A row of knobs runs down the back of our dinosaur figure. Design the length that sits on the first section of the tail; 12 a year.

The tail turns sideways about two upright axes, 1,000 apart, and the row must break at each. Take the front axis, at the top of the back, as datum. Behind it the back's line falls: 233 down at 380 behind, 401 down at 760, and 559 down at 1,150. The surface is painted soft foam, and over the first 255 mm behind the front axis a stretch fabric that gives as the tail swings by 15°.

Knobs should be about 45 apart and stand 10 to 15 mm proud. Visitors may grab them, so nothing hard or sharp. It lives outdoors and gets the same elastic paint as the hide.

The back is curved in one plane only, so the ridge can be a flat profile cut from sheet and set on edge. A laser cuts it from 20 mm soft foam, and the sheet's thickness becomes the ridge's width. At twelve a year no mould is needed, and the cut edge can follow the falling line of the back exactly.

The strip is about 1.1 m long and stops just short of both axes, so that it doesn't bridge them. It has 23 knobs at a pitch of about 48. Each is an arc that rises 13 above the back, measured upright, with valleys at 5, so the strip never parts into loose knobs. Square to the sloping back, the knobs stand 11 to 12 proud. The lower edge is drawn 2 mm below the surface, so that it presses into the soft hide and the glue line closes.

Being soft and narrow, it gives with the fabric as the tail swings. How long the glue lasts there is to be tested.

The part in CadQuery (millimetres):

```python
"""Tail root ridge, in the whole figure's coordinates: x runs forward from the tail's tip, y up, z across the ridge's width.
The brief's datum, the front axis at the top of the back, lies at x = 3000, y = 2735."""

import math
import cadquery as cq

BODY = (
    (0, 1562, 0, 1618, 22, 0, 2, 0),
    (280, 1541, 280, 1674, 50, -0.05, 2, 0),
    (670, 1538, 670, 1768, 85, -0.1, 2, 0.05),
    (1060, 1547, 1060, 1890, 124, -0.1, 2, 0.1),
    (1450, 1594, 1450, 2040, 163, -0.1, 2, 0.15),
    (1850, 1658, 1850, 2176, 200, -0.1, 2, 0.2),
    (2240, 1735, 2240, 2334, 240, -0.1, 2, 0.25),
    (2620, 1779, 2620, 2502, 286, -0.1, 2, 0.3),
    (3000, 1720, 3000, 2735, 348, -0.05, 2.1, 0.35),
    (3400, 1594, 3400, 2936, 408, 0, 2.2, 0.4),
    (3800, 1545, 3800, 3048, 450, 0, 2.2, 0.4),
    (4200, 1616, 4200, 3120, 510, -0.05, 2.2, 0.4),  # row 11
    (4600, 1700, 4600, 3168, 566, -0.1, 2.2, 0.4),
    (5000, 1757, 5000, 3192, 540, -0.1, 2.2, 0.4),
    (5350, 1818, 5350, 3180, 462, -0.1, 2.2, 0.35),
    (5680, 1936, 5660, 3130, 415, -0.1, 2.2, 0.3),
    (5960, 2130, 5880, 3060, 362, -0.05, 2.1, 0.15),  # row 16: chest
    (6190, 2335, 6035, 3038, 296, 0, 2, 0.05),
    (6385, 2490, 6140, 3085, 258, 0, 2, 0),
    (6570, 2675, 6218, 3205, 234, 0, 2, 0),
    (6700, 2900, 6308, 3400, 216, 0, 2, 0),  # row 20: middle of the neck
    (6792, 3124, 6422, 3615, 205, 0, 2, 0),
    (6858, 3295, 6555, 3812, 203, 0, 2, 0),
    (6940, 3408, 6700, 3968, 210, 0, 2.1, 0),
    (7040, 3452, 6860, 4058, 220, -0.05, 2.2, 0),
    (7140, 3488, 7010, 4146, 226, -0.08, 2.3, 0),  # row 25: back of the skull
    (7250, 3492, 7200, 4156, 216, -0.08, 2.4, 0),
    (7370, 3488, 7370, 4142, 196, -0.12, 2.4, 0),
    (7490, 3484, 7490, 4056, 172, -0.2, 2.3, 0.1),
    (7610, 3490, 7610, 3968, 148, -0.25, 2.2, 0.15),
    (7720, 3512, 7720, 3868, 138, -0.35, 2.1, 0.15),  # row 30: root of the bill
    (7810, 3530, 7810, 3756, 146, -0.4, 2.1, 0.1),
    (7900, 3540, 7900, 3684, 136, -0.35, 2.1, 0),
    (7975, 3546, 7975, 3630, 120, -0.3, 2.1, 0),
)
SCUTE, SCUTE_HIGH, RIDGE_WIDE = 46, 13, 20
RIDGES = {"trunk": (8.02, 16.3), "tail root": (5.4, 7.98), "tail middle": (3.12, 5.37), "tail tip": (1.2, 3.09), "neck": (18.1, 23.4)}


def course(rows):
    """How far along each row lies, and the slopes of a smooth curve through all of them."""
    run = [0]
    for a, b in zip(rows, rows[1:]):
        run.append(run[-1] + (math.dist(a[:2], b[:2]) + math.dist(a[2:4], b[2:4])) / 2)
    spans = [b - a for a, b in zip(run, run[1:])]
    rates = [[(v - u) / h for u, v in zip(a, b)] for a, b, h in zip(rows, rows[1:], spans)]
    slopes = [rates[0], *rates]
    for _ in range(20):
        for k in range(1, len(rows) - 1):
            g = spans[k] / (spans[k - 1] + spans[k])
            slopes[k] = [(g * (3 * p - a) + (1 - g) * (3 * q - b)) / 2 for p, q, a, b in zip(rates[k - 1], rates[k], slopes[k - 1], slopes[k + 1])]
    return run, slopes


def along(rows, number):
    """The distance along the form of a row number."""
    run, k = course(rows)[0], min(int(number), len(rows) - 2)
    return run[k] + (number - k) * (run[k + 1] - run[k])


def row_at(rows, s):
    """The section at the distance s."""
    run, slopes = course(rows)
    k = min(max(sum(r <= s for r in run) - 1, 0), len(rows) - 2)
    h = run[k + 1] - run[k]
    t = (s - run[k]) / h
    return [(1 + 2 * t) * (1 - t) ** 2 * a + t * (1 - t) ** 2 * h * p + t * t * (3 - 2 * t) * b + t * t * (t - 1) * h * q for a, b, p, q in zip(rows[k], rows[k + 1], slopes[k], slopes[k + 1])]


name = "tail root"

s0, s1 = (along(BODY, number) for number in RIDGES[name])
count = round((s1 - s0) / SCUTE)


def top(k, rise):
    x, y = row_at(BODY, s0 + (s1 - s0) * k / count)[2:4]
    return x, y + rise


strip = cq.Workplane("XY").moveTo(*top(0, SCUTE_HIGH - 8))
for k in range(count):
    strip = strip.threePointArc(top(k + 0.5, SCUTE_HIGH), top(k + 1, SCUTE_HIGH - 8))
for k in range(count, -1, -1):
    strip = strip.lineTo(*top(k, -2))

result = strip.close().extrude(RIDGE_WIDE)
```
